Needed at 20,000 a year, this 2-inch propeller turns anticlockwise, seen from above, on a small quadcopter's motor and must lift about 1.2 N at 43,000 rpm for no more than 8 mN m. It stands on the motor's flat top, 7.8 mm across, round a 1.49 mm shaft that rises 3.5 mm, and is held by two M2 × 8 screws 5 mm apart, whose threads in the motor are 2.6 mm deep. A guard's inner face lies 28.2 mm from the axis, and light brushes with it or with furniture are part of normal use.

Lift, speed and torque fix the blades; knocks choose the material. I mould the propeller in clear polycarbonate, with three blades of about 38 mm pitch in their outer half, sweeping a 25.3 mm radius, 2.9 mm inside the guard.

The moulding shop's least wall in this plastic is 1 mm, so the blades taper only from 1.3 mm at the root to 1.05 mm, with round 0.9 mm trailing edges. That costs drag: I estimate 6 to 8 mN m, to be tested.

A blade of 0.2 g centred at 14 mm pulls about 57 N at 4,500 rad/s. Over some 7 mm² at the hub that is about 8 MPa, which is modest. But in sharp corners polycarbonate cracks under knocks, so each blade meets the hub in a 0.5 mm radius all round. The hub's side and the blades' outlines are smooth curves, so that this radius runs on unbroken.

The hub is 5.5 mm high, enough to hold the sloping blade roots, and leaves the screws 2.5 mm of thread. Its bore is 1.55 mm. Two 2.2 mm holes take the screws and two smaller ones core out the hub. The hub's outside is slightly barrelled, so it drafts both ways from mid-height. Four 2.2 mm holes round a closed bore would leave only 0.57 to 0.63 mm of plastic between the bore and each hole, against the shop's 1 mm. So a slot 1.2 mm wide at the top and 1.3 mm at the foot joins the bore to both screw holes, and the two coring holes are 1.6 mm wide at the top and lie 2.65 mm from the axis. Every wall in the hub is then at least 1 mm, and what remains of the bore still centres the shaft.

CAD program (build123d, mm):

```python
"""Propeller CCW."""

import functools
import math
from build123d import *

DRAFT = 2
M2_CLEAR = 2.2
BLADES = 3
HUB_D, HUB_H, HUB_BORE, HUB_HOLE_D, PROP_SCREW_PITCH = 9.6, 5.5, 1.55, M2_CLEAR, 5
HUB_SLOT_W, CORE_HOLE_D, CORE_HOLE_AT = 1.2, 1.6, 2.65  # they keep every wall in the hub at 1 mm or more
BLADE_ROOT_R = 0.5
BLADE = [(3.7, 1.8, -1.8, 4, 1.3, 1.3), (7, 3.9, -2.7, 4.3, 1, 1.2), (11, 4.4, -3, 4.2, 1, 1.1), (15, 4.3, -3.2, 4.1, 1.2, 1.05),
         (19, 3.5, -3.8, 3.9, 1.5, 1.05), (22.5, 2.1, -4.6, 3.5, 1.7, 1.05), (24.7, -0.3, -5.2, 2.9, 1.8, 1.05)]
BLADE_CAMBER, NOSE_T = 0.05, 0.9  # shares of the chord and of the greatest thickness
TAIL_T = 0.9
AEROFOIL = [(0.1, 0.85), (0.3, 1), (0.6, 0.8), (0.85, 0.4)]  # share of the chord from the nose, share of the thickness above the trailing edge's
UP = (Align.CENTER, Align.CENTER, Align.MIN)


def tan(degrees):
    return math.tan(math.radians(degrees))


def camber_line(lead, trail, lead_z, trail_z):
    nose, tail = Vector(lead, lead_z), Vector(trail, trail_z)
    return Edge.make_three_point_arc(tail, (nose + tail) / 2 + (nose - tail).rotate(Axis.Z, 90) * BLADE_CAMBER, nose)


def aerofoil(camber, thick):
    """A round nose, the greatest thickness at three tenths of the chord, and a slimmer round tail."""
    stations = [(0, NOSE_T * thick), *[(along, TAIL_T + share * (thick - TAIL_T)) for along, share in AEROFOIL], (1, TAIL_T)]
    above, below = ([camber @ (1 - along) + (camber % (1 - along)).rotate(Axis.Z, side) * t / 2 for along, t in stations] for side in (90, -90))
    nose = Edge.make_three_point_arc(above[0], camber @ 1 + (camber % 1) * 0.42 * NOSE_T * thick, below[0])
    tail = Edge.make_three_point_arc(above[-1], camber @ 0 - (camber % 0) * 0.45 * TAIL_T, below[-1])
    # Both flanks run on from the arcs without a kink, so that the root radius can run round the blade.
    # Their end tangents grow with the arcs, which keeps the joints smooth between the sections too.
    places, pull = [along for along, _ in stations], 5
    upper = Edge.make_spline(above, tangents=[(nose % 0) * (-pull * thick), (tail % 0) * pull], parameters=places, scale=False)
    lower = Edge.make_spline(below, tangents=[(nose % 1) * (pull * thick), (tail % 1) * -pull], parameters=places, scale=False)
    return Wire([nose, lower, tail, upper])  # a sketch would merge the four edges into one and spoil the loft


def blade():
    """A blade along +X that leads toward +Y."""
    with BuildPart() as vane:
        add(Solid.make_loft([Plane.YZ.offset(radius) * aerofoil(camber_line(*edges), thick) for radius, *edges, thick in BLADE]))
    return vane.part


@functools.cache
def make_propeller_ccw():
    with BuildPart() as propeller:
        with BuildSketch(Plane.XZ.rotated((0, 0, 180 / BLADES))):  # the hub is barrelled and draws both ways from its middle
            end = HUB_D / 2 - HUB_H / 2 * tan(DRAFT)
            with BuildLine():
                barrel = ThreePointArc((end, 0), (HUB_D / 2, HUB_H / 2), (end, HUB_H))
                Polyline(barrel @ 1, (0, HUB_H), (0, 0), barrel @ 0)
            make_face()
        revolve(axis=Axis.Z)
        with PolarLocations(0, BLADES):
            add(blade())
        curves = propeller.edges().filter_by(GeomType.BSPLINE)
        fillet([e for e in curves if math.hypot(e.center().X, e.center().Y) < HUB_D / 2 + 0.1], BLADE_ROOT_R)  # all round each blade's root
        Cylinder(HUB_BORE / 2, HUB_H, align=UP, mode=Mode.SUBTRACT)
        with BuildSketch():  # a slot joins the bore to both screw holes
            Rectangle(PROP_SCREW_PITCH, HUB_SLOT_W + 2 * HUB_H * tan(0.6))
        extrude(amount=HUB_H, taper=0.6, mode=Mode.SUBTRACT)
        for hole_d, out, turn in ((HUB_HOLE_D, PROP_SCREW_PITCH / 2, 0), (CORE_HOLE_D, CORE_HOLE_AT, 90)):  # two take the screws, two core out the hub
            with PolarLocations(out, 2, turn):
                Cone(hole_d / 2 + HUB_H * tan(0.6), hole_d / 2, HUB_H, align=UP, mode=Mode.SUBTRACT)
    return propeller.part


result = make_propeller_ccw()
```
